A sprung bumper on an indoor robot slides on two steel pins. This piece joins one pin to the bumper's inner face; the bumper is 3 mm ABS, and no fastener may show on its outside.

Use the pin's shoulder as datum, on its axis. The pin ends there in an M6 thread 11 mm long. A coil spring of 11 mm outside and 9.2 mm inside diameter also presses on this plane, with up to 14 N. The bumper's inner face lies ahead, about 22 mm away at 12 mm toward the robot's middle and about 16 mm away at 12 mm toward its side. In between it bows away by a further 0.4 mm. The opposite side of the robot is its mirror image.

Knocks push the bumper straight at the pin. We need 800 a year.

The piece fills a wedge between a square shoulder and a slanting wall. I saw it from 24 x 16 mm ABS bar with one mitred end at about 14°. ABS matches the bumper, so one adhesive suits both faces, and a saw cut needs no tool.

The slanted end gives roughly 350 mm² of bond. A knock presses the joint together, so the glue mainly has to hold it in place; it also fills the 0.4 mm bow.

ABS would strip under an M6 thread, so the hole takes a knurled brass insert 12 mm long, sunk in hot. The hole is 8 mm, which common M6 inserts need: in a 7 mm hole, 1 mm too small, one would push up too much plastic and could split the block. The insert must have no flange and be less than 9.2 mm across, so that it stays inside the spring. The hole runs right through, which is simple to drill. The spring bears on the plastic around the insert.

The block is symmetrical about its mid-height, so the same piece turned over fits the other side.

The part in CadQuery (millimetres):

```python
"""Bumper block."""

import math
import cadquery as cq

SKIN_TOP = 1000
HALF_WIDTH = (263, 254, 235)
FRONT = (-283, -265, -209)
REAR = (264, 252, 238)
FRONT_FULLNESS = (3.05, 2.95, 2.6)
REAR_FULLNESS = 2.6
SEAM_Y = 45  # the shell is formed in two halves, which meet above each arch
SIDE_DRAFT = 1.3  # each shell narrows from the seam, to leave its tool
WALL = 3
BOND = 0.1  # glue line
SKIRT = 30  # ground clearance
TUCK_Z, TUCK_RADIUS, TUCK_ANGLE = SKIRT + 16, 30, 40  # below this height the skin curves in under the robot
BUMPER_PROUD = 5  # ahead of the shell, so that it meets a wall or a leg first
BUMPER_PIN_X = 110
BUMPER_PIN_Z = 82
BUMPER_SEAT_Y = -257
BUMPER_BLOCK = (24, 16)
BUMPER_INSERT = (8, 12)  # hole and length of a knurled M6 insert


def sin(angle):
    return math.sin(math.radians(angle))


def cos(angle):
    return math.cos(math.radians(angle))


def tan(angle):
    return math.tan(math.radians(angle))


def tapered(sizes, z):
    low, middle, high = sizes
    t = 2 * z / SKIN_TOP - 1
    return middle + t * (high - low) / 2 + t * t * ((low + high) / 2 - middle)


def squircle(angle, fullness):
    r = (abs(cos(angle)) ** fullness + abs(sin(angle)) ** fullness) ** (-1 / fullness)
    return r * cos(angle), r * sin(angle)


def tuck(z, inset):
    """How far the skirt's blend draws the skin in. It runs on straight under the skirt."""
    r, drop = TUCK_RADIUS - inset, max(TUCK_Z - z, 0)
    arc = min(drop, r * sin(TUCK_ANGLE))
    return r - math.sqrt(r * r - arc * arc) + (drop - arc) * tan(TUCK_ANGLE)


def wall(angle, z, inset=0, half=0):
    """A point of the skin. Angle 0 is the left seam and -90 the front; half (-1 front, 1 rear) runs that shell on past the seam."""
    def outer(a):
        way = half or (1 if sin(a) > 0 else -1)
        u, v = squircle(a, REAR_FULLNESS if way > 0 else tapered(FRONT_FULLNESS, z))
        y = v * abs(tapered(REAR if way > 0 else FRONT, z) - SEAM_Y)
        return complex(u * (tapered(HALF_WIDTH, z) - tan(SIDE_DRAFT) * y * way), SEAM_Y + y)
    along = outer(angle + 0.01) - outer(angle - 0.01)
    point = outer(angle) + 1j * along / abs(along) * (inset + tuck(z, inset))
    return cq.Vector(point.real, point.imag, z)


def solve(function, low, high):
    rising = function(high) > function(low)
    for _ in range(32):
        middle = (low + high) / 2
        low, high = (low, middle) if (function(middle) > 0) == rising else (middle, high)
    return low


def front_angle(x, z, inset=0):
    return solve(lambda a: wall(a, z, inset).x - x, -180, 0)


BUMPER_BLOCK_ENDS = [(x, BUMPER_SEAT_Y + BUMPER_PROUD - wall(front_angle(BUMPER_PIN_X + x, BUMPER_PIN_Z, WALL), BUMPER_PIN_Z, WALL + 1.5 * BOND).y) for x in (-BUMPER_BLOCK[0] / 2, BUMPER_BLOCK[0] / 2)]


def make_bumper_block():
    """z points to the rear; the slanted end is bonded to the bumper."""
    (a, long), (b, short) = BUMPER_BLOCK_ENDS
    return (
        cq.Workplane("XZ")
        .polyline([(a, 0), (a, -long), (b, -short), (b, 0)])
        .close()
        .extrude(BUMPER_BLOCK[1] / 2, both=True)
        .faces(">Z")
        .workplane(origin=(0, 0, 0))
        .hole(BUMPER_INSERT[0])
    )


result = make_bumper_block()
```
